This bracket hinges the front leg of a folding inversion table to the rear leg, and it must also stop the two from spreading when the table is open. All heights are from the hinge axis, where an M8 bolt crosses the centre of the rear leg, a 40 mm deep, 30 mm wide tube with 3 mm corners: the front leg's 43 x 30 mm mitred end is welded on in front, centred 41 mm up and leaving at 68° to the rear leg, and a 6 mm locking pin crosses the rear leg's centre, also 41 mm up. The weight of user and table tries to spread each pair of legs with 300 Nm, which must be held at 1.5 times without yield, while folding swings the front leg in by 68°; 40,000 a year, painted.

A U that straddles the rear leg can be hinge and stop in one piece. I stamp and bend it from 3 mm S355 sheet, 31 mm wide inside, which leaves 0.5 mm each side of the leg for paint and movement.

The web runs from 14 to 66 mm above the bolt, enough for the front leg's 43 mm weld face. When the stand opens, the web closes on the rear leg. Folding lifts it away again, but by 68° its lower edge has swung back towards the leg's face, 20 mm in front of the bolt. To clear that face it must start at least 20 × tan 34° = 13.5 mm above the bolt; at 14 mm it clears by about 0.5 mm.

The stop works against the bolt over 66 mm at most, so the force is at least 300 Nm / 0.066 m = 4.5 kN. In the two flanges that is 4500 / (2 × 3 × 8) = 94 MPa of bearing.

The bolt hole is 8.5 mm and the pin hole 7 mm. Both stay more than two thicknesses from edges and bends, so they can be punched before bending. The inside bend radius is 3 mm, to match the leg's corners.

CAD program (CadQuery, mm):

```python
"""Hinge bracket. z runs up the rear leg, with the hinge axis at z = -252; the front leg is on the -x side. The web closes on the rear leg and stops the stand's spread."""

from math import cos, radians
import cadquery as cq

PIVOT_H = 1062
REAR_LEAN = 32
LEG_D, LEG_W = 40, 30
FLOOR_D = 50
CAP_WALL = 3
FLOOR_Z = FLOOR_D / 2 + CAP_WALL
LOCK_AT = 211
HINGE_AT = 252
HINGE_HOLE = 8.5
LOCK_HOLE = 7
BRACKET_T = 3
BRACKET_REACH = 17
HINGE_PLAY = 0.5
WEB_X = LEG_D / 2 + BRACKET_T
HINGE_FLANGE = [(-WEB_X, -186, 0), (BRACKET_REACH, -186, 8), (BRACKET_REACH, -268, 8), (-14, -268, 6), (-14, -238, 2), (-WEB_X, -238, 0)]  # x, z, corner
REAR_L = (PIVOT_H - FLOOR_Z) / cos(radians(REAR_LEAN))


def rounded_prism(corners, depth):
    """A prism along y, depth to each side, from (x, z, radius) corners."""
    prism = cq.Workplane("XZ").polyline([(x, z) for x, z, _ in corners]).close().extrude(depth, both=True)
    for x, z, r in corners:
        if r:
            prism = prism.edges(cq.selectors.NearestToPointSelector((x, 0, z))).fillet(r)
    return prism


def cross_holes(body, d, places, width=100):
    """Cuts holes along y at (x, z) in the body."""
    return body.cut(cq.Workplane("XZ").pushPoints(places).circle(d / 2).extrude(width / 2, both=True))


def u_bracket(inside, t, flange):
    """A U that opens to +x, bent at radius t; flange is its outline from the side, from the web's back."""
    outer = cq.Workplane("XY").box(2 * inside, inside + 2 * t, 2 * REAR_L).edges("|Z").fillet(2 * t)
    inner = cq.Workplane("XY").box(2 * inside - 2 * t, inside, 2 * REAR_L).edges("|Z").fillet(t)
    channel = outer.cut(inner).translate((flange[0][0] + inside, 0, 0))
    return rounded_prism(flange, inside).intersect(channel)


bracket = u_bracket(LEG_W + 2 * HINGE_PLAY, BRACKET_T, HINGE_FLANGE)
bracket = cross_holes(bracket, HINGE_HOLE, [(0, -HINGE_AT)])
bracket = cross_holes(bracket, LOCK_HOLE, [(0, -LOCK_AT)])

result = bracket
```
